Design the knob by which the wearer of a prosthetic hand tightens its cords with the other hand. Turning tightens; lifting by 1.8 mm releases.

All heights are from the spool's shoulder, on the dial's axis.

- The knob sits on the spool's spigot: 13 mm in diameter, 3.5 mm high, with a slot 3.5 mm wide that runs outward from radius 4.15.
- Two 2.2 mm cross holes run parallel to that slot, 6 mm each side of the axis at height 1.8. They take 2 mm steel pins, 12 mm long.
- It lies in a 23 mm well, whose rim is at about height 3.8.
- Sleeves must not catch: nothing above height 8.
- Turning torque up to 0.3 N m; lifting force up to 8 N, with fingernails.
- Sweat, rain, 200 a year.

Fingers must turn the knob and nails must lift it, in a well that hides most of its side. I make it 18 mm across, which leaves a 2.5 mm gap for nails. A V-groove 0.7 mm deep runs round it just under the top edge.

A 3 mm wide bar across a shallow dish gives the turning grip. Its top is at height 7.2 and rounded off toward both ends, so a sleeve slides over.

Underneath, a 13.3 mm pocket fits the spigot, and a 3.2 mm key enters its slot. At 0.3 N m the key pushes with 55 N on about 4.5 mm², or 12 MPa, which nylon bears. The two pins stop the knob pulling off. Their holes are reamed to 1.95 mm so that the nylon grips the steel.

Sintered PA12 suits the pocket, key and groove at this number without tooling. Paint finishes it.

The model, in FreeCAD:

```python
"""Dial knob. Z runs up the dial's axis, and the spool's shoulder, the brief's height 0, is at z = 36.2."""

import FreeCAD as App
import Part
from FreeCAD import Vector

MATE = 0.15  # a side, where one printed piece sits in another
LINK_PIN_D = 2
KNOB_D = 18
KNOB_TOP = 41.4
KNOB_BAR = (3, 2)
KNOB_DISH, NAIL_GROOVE = (15, 0.4), (0.7, 1)  # diameter and depth; depth and height
SPOOL_TOP = 36.2
SPOOL_D = 16.5
KNOT_X = 4.6
KNOT_W = 3.5
SPIGOT_D, SPIGOT_TOP, KNOB_PIN_Y, KNOB_PIN_Z = 13, 39.7, 6, 38
NYLON_PRESS = 0.05  # reamed nylon is so much under a steel pin that it grips
SIDES = (-1, 1)


def block(x0, x1, y0, y1, z0, z1):
    return Part.makeBox(x1 - x0, y1 - y0, z1 - z0, Vector(x0, y0, z0))


def rod(d, z0, z1):
    return Part.makeCylinder(d / 2, z1 - z0, Vector(0, 0, z0))


stock = 0  # the finished part; it is printed with 0.6, which the reamer takes out of the pin holes

(bar_w, bar_h), (dish_d, dish_depth), (groove_depth, groove_h) = KNOB_BAR, KNOB_DISH, NAIL_GROOVE
knob = rod(KNOB_D, SPOOL_TOP, KNOB_TOP)
knob = knob.makeFillet(0.6, [e for e in knob.Edges if e.CenterOfMass.z > KNOB_TOP - 0.01])
knob = knob.cut(rod(dish_d, KNOB_TOP - dish_depth, KNOB_TOP))

# two nails lift it by this groove
corner = Vector(KNOB_D / 2, 0, KNOB_TOP - 1)
groove = Part.Face(Part.makePolygon([
    corner,
    corner + Vector(-groove_depth, 0, 0),
    corner + Vector(0, 0, -groove_h),
    corner,
]))
knob = knob.cut(groove.revolve(Vector(0, 0, 0), Vector(0, 0, 1), 360))

centre = Vector(0, 0, KNOB_TOP - 1)
ellipse = Part.Ellipse(
    centre + Vector(KNOB_D / 2 - 0.8, 0, 0),
    centre + Vector(0, 0, bar_h + 1),
    centre,
)
bar = Part.Face(Part.Wire(ellipse.toShape()))
knob = knob.fuse([bar.extrude(Vector(0, side * bar_w / 2, 0)) for side in SIDES]).removeSplitter()

knob = knob.cut(rod(SPIGOT_D + 2 * MATE, SPOOL_TOP, SPIGOT_TOP))
key = KNOT_W / 2 - MATE
knob = knob.fuse(block(KNOT_X + MATE, SPOOL_D / 2 - 0.5, -key, key, SPOOL_TOP + 0.5, SPIGOT_TOP)).removeSplitter()

for side in SIDES:
    knob = knob.cut(Part.makeCylinder(
        (LINK_PIN_D - NYLON_PRESS - stock) / 2,
        KNOB_D,
        Vector(-KNOB_D / 2, side * KNOB_PIN_Y, KNOB_PIN_Z),
        Vector(1, 0, 0),
    ))

result = knob.removeSplitter()
Part.show(result)
```
